Three servo motors in a robot arm each drive a larger spur gear, and one design of pinion should suit all three. Measured from the motor's flange face, the shaft is 19 mm in diameter from 8 to 46 mm, with a 24 mm shoulder at 8 mm, a key 6 mm wide and 28 mm long, and an M6 thread in its end. The mating gears are module 1.5, 20°, with 121 teeth at 111 mm centres (two motors) or 101 teeth at 96 mm (one motor). Their teeth lie 30 to 46 mm from the flange. Motor and pinion go in together through a 46 mm hole. Peak torque is 37 N m, top speed 5,000 rpm, in grease. Yearly need: 1,500.

Both centre distances give the same pinion: 27 teeth. It measures 43.5 mm over the tips and passes the 46 mm hole.

The teeth are 20 mm wide and cover the mating 16 mm with 1 mm over at the end and 3 mm toward the motor, so small axial errors don't narrow the contact. Peak tooth force is 37 / 0.02025 = 1.83 kN, and bending about 1,830 / (16 × 1.5 × 0.35) = 218 MPa. That suits 16MnCr5, hobbed and case-hardened. The flanks are then ground to ISO 1328 grade 6, because hardening warps the teeth, and they run at up to 10.6 m/s with only 0.025 mm taken off each for backlash. The shop has no gear grinder, so this work goes out.

A 32 mm hub carries the part back to the shaft's shoulder. The whole length is 39 mm on 38 mm of shaft, so a flanged end screw clamps the pinion and not the shaft's end. The keyway is broached right through, to the 2.8 mm of DIN 6885; 0.45 of the key's width, which is right for a 4 mm key, would leave it 0.1 mm too shallow here. Between its corners and the tooth roots stays 5.7 mm of steel. The bore is ground and has a lead-in on the motor's side.

CAD program (CadQuery, mm):

```python
"""Main pinion. z = 0 is its toothed end, 47 mm from the motor's flange face; +z points to the motor."""

import math
import cadquery as cq

LEAD_IN = 0.5
KEYWAY = {4: 1.8, 5: 2.3, 6: 2.8}  # depth in the hub by key width, DIN 6885
MAIN_MODULE, MAIN_PINION, MAIN_PINION_W, MAIN_PINION_L = 1.5, 27, 20, 39
BACKLASH = 0.025
HUB, BORE, KEY = 32, 19, 6


def flank(module, teeth, backlash=BACKLASH):
    """Three points of an involute flank from root to tip: radius, and angle from the tooth's middle."""
    pitch = module * teeth / 2
    base = pitch * math.cos(math.radians(20))
    involute = lambda r: math.tan(a := math.acos(min(base / r, 1))) - a
    half = (math.pi * module / 2 - backlash) / (2 * pitch) + involute(pitch)
    return [(r, half - involute(r)) for r in (pitch - 1.25 * module, pitch, pitch + module)]


def gear_outline(module, teeth):
    """A spur gear's outline, with a tooth on +x."""
    polar = lambda r, a: (r * math.cos(a), r * math.sin(a))
    flanks = [[polar(r, 2 * math.pi * k / teeth + side * a) for r, a in flank(module, teeth)[::-side]] for k in range(teeth) for side in (-1, 1)]
    outline = cq.Workplane("XY").moveTo(*flanks[0][0])
    for this, onward in zip(flanks, flanks[1:]):
        outline = outline.threePointArc(this[1], this[2]).lineTo(*onward[0])
    return outline.threePointArc(flanks[-1][1], flanks[-1][2]).close()


hub = cq.Workplane("XY").circle(HUB / 2).extrude(MAIN_PINION_L)

"""The keyway of a hub, DIN 6885, on +x."""
keyway = cq.Workplane("XY").box(BORE / 2 + KEYWAY[KEY], KEY, MAIN_PINION_L, centered=(False, True, False))

result = (
    gear_outline(MAIN_MODULE, MAIN_PINION)
    .extrude(MAIN_PINION_W)
    .union(hub)
    .faces(">Z")
    .workplane()
    .hole(BORE)
    .faces(">Z")
    .edges(cq.selectors.RadiusNthSelector(0))
    .chamfer(LEAD_IN)
    .cut(keyway)
)
```
